This plate is the deck of a guarded eight-rotor camera drone and rings its upper blades. Datum: craft centre, x across, y rearward, in mm.
- Blades of 152.4 diameter turn in the plate's own plane about (±100, ±85).
- M3 screws to posts: (±180.7, ±106.6), (±24.5, ±52), (±27, 123), (±91, ±167), (±109, ±167), (±58, 0), (±142, 0). To the nose: (±14, -108). To the tail housing: (±15, 106), (±15, 126).
- Camera bushes on M3 screws: (±12, -38), (±18, -20), (±12, 30). Together they bring 53 N in a hard landing.
- Motor plugs pass through at (±48, 0), each pair 12 x 17. Their guides take 2.2 screws at (±44.5, ±12.5).
- A finger must reach the camera regulator's plug below (-13, 73). The satellite receiver's lead comes down through the deck at about (-1, 70).
- Two 1.2 leads rise at (-38, 23) into a socket glued on the deck. The camera's own lead plugs in from the front and is tied down there.
- Live solder joints lie close below.
- Outline within 420 x 420. 200 a year, at a low price.

Price and the live joints below decide the material: phenolic laminate, which insulates and costs far less than carbon. It is routed from 3 mm sheet, so no tool is needed.

Four bores of 156 mm leave 1.8 mm at the blade tips. Round each, a twelve-sided rim is 9 mm wide at its flats, enough to take the post screws with at least 2.6 mm left to the bore. Front and rear bores are only 14 mm apart, too little for a joint, and the deck joins left to right, so all four guards are one piece.

The camera's 53 N midway between posts 104 mm apart gives 1,378 N mm. On a strip 40 mm wide that is 23 MPa, against roughly 100 for the laminate.

A 38 x 28 mm window lets a finger through to the plug, and passes the satellite receiver's lead. Two slots of 7 x 15 mm at x = -35 take the ties of the camera's lead, with two more opposite, and a 4 mm hole passes the two thin leads to the socket. Two tapered eyes lie on the centre line.

The model, in CadQuery:

```python
"""Upper plate."""

import math
import cadquery as cq

MOTOR_X, MOTOR_Y = 100, 85
GUARD_BORE, GUARD_FLATS, GUARD_SIDES = 156, 174, 12
PLATE_T, PLATE_R = 3, 2
NOSE_Y, TAIL_Y = -124.5, 132.5
WAIST = [(151.5, -14.5), (146, -3), (146, 3), (151.5, 14.5)]  # notch between the guards of one side
RIM_POST_R, RIM_POST_ANGLE = 83.5, 15
END_POST_X, END_POST_Y, MID_POST_X = 9, 167, 42  # from (±100, 0), midway between the front and rear rotors
BAY_POST, TAIL_POST = (24.5, 52), (27, 123)
DECK_EYES, DECK_EYE_W, DECK_EYE_L = (-52, -102), 16, 9
DECK_SLOT_X, DECK_SLOT_YS, DECK_SLOT = 35, (-15, 10), (7, 15)
DECK_WINDOW_Y, DECK_WINDOW = 66, (38, 28)  # for the satellite receiver's lead, and a finger to the regulator's plug
M3_CLEAR = 3.4
TAPPING_CLEAR = 2.4
RAIL_R = 1.6
CHEEK_IN = 11.5
CHEEK_T = 5
CHEEK_SCREW_Y = -108
DAMPER_AT = [(12, -38), (18, -20), (12, 30)]
GUIDE_X = 48
GUIDE_WINDOW = (12.4, 17.4)
GUIDE_SCREW = (-3.5, 12.5)
HOUSING_SCREW_X = 15
HOUSING_SCREW_YS = (106, 126)
SOCKET_AT = (-38, 23)
SOCKET_FEED = 4
SIDES = (-1, 1)
RIM_POST = (MOTOR_X + RIM_POST_R * math.cos(math.radians(RIM_POST_ANGLE)), MOTOR_Y + RIM_POST_R * math.sin(math.radians(RIM_POST_ANGLE)))


def both(x, y):
    return [(s * x, y) for s in SIDES]


def four(x, y):
    return both(x, -y) + both(x, y)


def symmetric(points):
    """A right half and its mirror image, as one outline."""
    return list(points) + [(-x, y) for x, y in reversed(points) if x]


def polygon(points):
    return cq.Workplane("XY").polyline(points).close().extrude(PLATE_T)


def windows(points, size, radius):
    return cq.Workplane("XY").pushPoints(points).rect(*size).extrude(PLATE_T).edges("|Z").fillet(radius)


PLAIN_POSTS = four(*RIM_POST) + four(*BAY_POST) + both(*TAIL_POST)
END_POSTS = [(s * MOTOR_X + x, y) for s in SIDES for x, y in four(END_POST_X, END_POST_Y)]
MID_POSTS = [(s * MOTOR_X + x, y) for s in SIDES for x, y in both(MID_POST_X, 0)]
POSTS = PLAIN_POSTS + END_POSTS + MID_POSTS
CHEEK_SCREWS = both(CHEEK_IN + CHEEK_T / 2, CHEEK_SCREW_Y)
DAMPERS = [p for x, y in DAMPER_AT for p in both(x, y)]
HOUSING_SCREWS = [p for y in HOUSING_SCREW_YS for p in both(HOUSING_SCREW_X, y)]
GUIDE_SCREWS = four(GUIDE_X + GUIDE_SCREW[0], GUIDE_SCREW[1])


def guard_plate():
    guard = (
        cq.Workplane("XY")
        .polygon(GUARD_SIDES, GUARD_FLATS / math.cos(math.pi / GUARD_SIDES))
        .extrude(PLATE_T)
        .rotate((0, 0, 0), (0, 0, 1), 180 / GUARD_SIDES)
    )
    body = polygon(symmetric([(18, NOSE_Y), (32, NOSE_Y - 14), (MOTOR_X, -MOTOR_Y), (WAIST[0][0], -30), *WAIST, (WAIST[0][0], 30), (MOTOR_X, MOTOR_Y), (40, TAIL_Y)]))
    for x, y in four(MOTOR_X, MOTOR_Y):
        body = body.union(guard.translate((x, y, 0)))
    bores = cq.Workplane("XY").pushPoints(four(MOTOR_X, MOTOR_Y)).circle(GUARD_BORE / 2).extrude(PLATE_T)
    return body.edges("|Z").fillet(PLATE_R).cut(bores)


plate = guard_plate()

eye = polygon(symmetric([(4, -DECK_EYE_L), (DECK_EYE_W / 2 + 1.5, 0)])).edges("|Z").fillet(PLATE_R)
for y in DECK_EYES:
    plate = plate.cut(eye.translate((0, y, 0)))

plate = (
    plate
    .cut(windows([p for y in DECK_SLOT_YS for p in both(DECK_SLOT_X, y)], DECK_SLOT, 3))
    .cut(windows(both(GUIDE_X, 0), GUIDE_WINDOW, RAIL_R))
    .cut(windows([(0, DECK_WINDOW_Y)], DECK_WINDOW, 3))
)

plate = (
    plate
    .faces(">Z").workplane(origin=(0, 0, PLATE_T))
    .pushPoints(POSTS + CHEEK_SCREWS + DAMPERS + HOUSING_SCREWS)
    .hole(M3_CLEAR)
    .faces(">Z").workplane(origin=(0, 0, PLATE_T))
    .pushPoints(GUIDE_SCREWS)
    .hole(TAPPING_CLEAR)
    .faces(">Z").workplane(origin=(0, 0, PLATE_T))
    .pushPoints([SOCKET_AT])
    .hole(SOCKET_FEED)
)

result = plate
```
